The cable chain of a robot track runs outside the rails, and this piece reaches out from the carriage to hold its end. Two M10 threads in the carriage's top, 50 mm apart along the track, are there for it; their midpoint is the datum. The chain's tray, a flat plate, starts 176 mm outboard with its top face 151 mm up. In between, a rail cover stands from 64 to 131 mm outboard and 14 mm high. The drive begins 58 mm behind the datum. The chain pulls with up to 300 N, 207 mm outboard, and the tray with its hood adds 2.6 kg about 300 mm out. Build 300 a year.

The piece has to rise, step over the cover and lie on the tray, which a single strip with two bends can do. I take 6 mm S355, 90 mm wide, which stays 13 mm clear of the drive.

The foot is 48 mm deep, with two 11 mm holes 30 mm inside the post's outer face. The post rises 34 mm short of the cover. The arm's underside is 151 mm up and reaches 48 mm over the tray, enough for a weld on three sides.

The foot's bend is the most loaded place: 300 N straight down at 193 mm plus the tray's weight gives 65 N m, or 120 MPa in the 90 x 6 mm section. That is a third of the yield strength. Pulled along the track, the chain twists the post instead, with about 50 MPa of shear.

Both bends have a 10 mm inside radius. The laser cuts the blank, and it is tumbled so that no sharp edge meets the cables.

CAD program (CadQuery, mm):

```python
"""Outrigger arm. The origin is on the carriage, under the post's outer face."""

import cadquery as cq

CLEAR = {4: 4.5, 5: 5.5, 6: 6.6, 8: 9, 10: 11, 12: 13.5, 16: 17.5, 20: 22}  # ISO 273 medium


def row(count, pitch, middle=0):
    return [middle + (k - (count - 1) / 2) * pitch for k in range(count)]


ARM_T, ARM_R, ARM_W, ARM_H, ARM_FOOT, ARM_REACH = 6, 10, 90, 157, 48, 194
ARM_HOLES = [(-30, y) for y in row(2, 50)]

t, r = ARM_T, ARM_R
arm = (
    cq.Workplane("XZ")
    .moveTo(-ARM_FOOT, 0)
    .lineTo(-r - t, 0)
    .tangentArcPoint((0, r + t), relative=False)
    .lineTo(0, ARM_H - t - r)
    .tangentArcPoint((r, ARM_H - t), relative=False)
    .lineTo(ARM_REACH, ARM_H - t)
    .lineTo(ARM_REACH, ARM_H)
    .lineTo(r, ARM_H)
    .tangentArcPoint((-t, ARM_H - t - r), relative=False)
    .lineTo(-t, r + t)
    .tangentArcPoint((-r - t, t), relative=False)
    .lineTo(-ARM_FOOT, t)
    .close()
    .extrude(ARM_W / 2, both=True)
)
arm = arm.cut(cq.Workplane("XY").pushPoints(ARM_HOLES).circle(CLEAR[10] / 2).extrude(t))

result = arm
```
